Inside the mouth of a vacuum housing, a retainer has to be pulled forward against a circlip and kept there. Your part is what its screws pull against.

Take the housing's ledge as zero. The ledge is the step from a 34 mm bore to a 32 mm bore, and 7 mm of the 34 mm bore is free in front of it. The retainer's front face lies 4.2 mm behind the ledge and is 4 mm thick; a bearing follows close behind. It has three M2 threads on a 20 mm circle at 0, 120 and 240 degrees, and one M3 on a 26 mm circle at 150 degrees, all counted clockwise as seen from the front. All the screws are 12 mm long: the M2 countersunk, the M3 socket headed.

A 10 mm shaft turns through the middle, and the housing is pumped out along it. Ultra-high vacuum, 120 °C bake, 300 a year.

The screw length sets the thickness. With a 4 mm plate and the 4.2 mm space behind it, a 12 mm screw reaches 3.8 mm into the 4 mm retainer. A plate thinner than 3.8 mm would let the tips through towards the bearing.

The plate is turned from 304 bar, which can be cleaned and baked for ultra-high vacuum. At 33.8 mm across, it drops into the 34 mm bore and rests on the ledge by its rim.

The centre hole is 15 mm. Round the 10 mm shaft that leaves about 98 mm² for gas to leave, and still 0.6 mm of metal beside the 3.8 mm countersinks. The M2 holes are 2.4 mm and the M3 hole 3.4 mm, so the screws find their threads freely. All four run right through and trap no gas.

CAD program (FreeCAD, mm):

```python
"""Bearing cover.

z = 0 is the front face, at the bottom here, where the screw heads sit; +z runs back towards the bearing.
The housing's ledge is at z = 4. Angles run clockwise as seen from the front.
"""

import FreeCAD as App
import Part
from FreeCAD import Vector

LOOSE = 0.2
M2_CLEAR = 2.4
M2_SINK = 3.8
M3_CLEAR = 3.4
COVER_D = 34
COVER_HOLE = 15
COVER_T = 4
SUNK_SCREWS, SUNK_PCD = 3, 20
LOCK_PCD, LOCK_ANGLE = 26, 150  # the lock screw stands between the circlip's lugs, so that it cannot close
COVER_CHAMFER = 0.8

Z = Vector(0, 0, 1)

outer = (COVER_D - LOOSE) / 2
inner = COVER_HOLE / 2
half = Part.makePolygon([
    Vector(inner, 0, 0),
    Vector(outer - COVER_CHAMFER, 0, 0),
    Vector(outer, 0, COVER_CHAMFER),
    Vector(outer, 0, COVER_T),
    Vector(inner, 0, COVER_T),
    Vector(inner, 0, 0),
])
cover = Part.Face(half).revolve(Vector(0, 0, 0), Z, 360)

for i in range(SUNK_SCREWS):
    pos = App.Rotation(Z, i * 360 / SUNK_SCREWS).multVec(Vector(SUNK_PCD / 2, 0, 0))
    cover = cover.cut(Part.makeCylinder(M2_CLEAR / 2, COVER_T + 2, pos - Z))
    # 90 degree countersink, open at the bottom face
    cover = cover.cut(Part.makeCone(M2_SINK / 2, 0, M2_SINK / 2, pos))

pos = App.Rotation(Z, LOCK_ANGLE).multVec(Vector(LOCK_PCD / 2, 0, 0))
cover = cover.cut(Part.makeCylinder(M3_CLEAR / 2, COVER_T + 2, pos - Z))

result = cover
Part.show(result)
```
